A throwing head turns on one upright axis, and this part holds its bearing under the machine's chassis. Take the chassis underside as z 0 and the pan axis as centre.

The bearing is a sealed double-row 3204: 20 bore, 47 outside, 20.6 wide. Its top face lies at z 0, where the 4 mm steel chassis, with a 42 mm hole, covers the outer ring's edge. The chassis has four 4.3 mm holes on a 65 mm circle for M4 screws from above, in a land 77 mm across. The inner ring is clamped from below by a 25 mm washer, which must turn freely.

Each shot pushes the head with 510 N, 138 mm above z 0. Below, a plastic floor lies at z −28; a gear swings outside 59 mm radius. Dust and some damp get in. Yearly need: 6,000.

The bearing must sit square to the chassis, so its seat and the flange face are turned in one chucking. The part is 6061-T6: light, quick to cut, and usable without a coating.

The seat is 46.98 mm, a light press on the 47 mm ring. A 2 mm lip with a 43 mm opening carries the ring from below and leaves the 25 mm washer free. The chassis closes the top, so no retaining ring is needed. The wall round the bearing is 4 mm and the body 22.6 mm high, above the floor at 28.

The flange is 76 mm across and 6 mm thick, which lets the M4 threads run through solid metal. Recoil gives 510 N x 138 mm = 70 N m. With the flange tipping about its edge, each of the two far screws pulls about 540 N, an easy load for six millimetres of M4 thread.

CAD program (OpenSCAD, mm):

```openscad
// Pan housing.

$fn = 192;

BEARING = [20, 47, 20.6];
HOUSING_BORE = 46.98;
HOUSING_FLANGE = [76, 6];
HOUSING_PCD = 65;

HOUSING_H = BEARING[2] + 2;
HOUSING_TAP = 4;

eps = 0.5;

module bolt_circle(d) {
    for (k = [0:3])
        rotate([0, 0, 45 + 90 * k])
            translate([d / 2, 0, 0])
                children();
}

// A body of revolution about z through (radius, z).
module turned(profile) {
    rotate_extrude()
        polygon(profile);
}

module housing() {
    d = HOUSING_FLANGE[0];
    t = HOUSING_FLANGE[1];
    bore = HOUSING_BORE / 2;

    difference() {
        turned([
            [bore + 0.5, 0],
            [d / 2, 0],
            [d / 2, -t],
            [bore + 4, -t],
            [bore + 4, -HOUSING_H],
            [bore - 2, -HOUSING_H],
            [bore - 2, -BEARING[2]],
            [bore, -BEARING[2]],
            [bore, -0.5]
        ]);
        bolt_circle(HOUSING_PCD)
            translate([0, 0, -t - eps])
                cylinder(d = HOUSING_TAP, h = t + 2 * eps);
    }
}

housing();
```
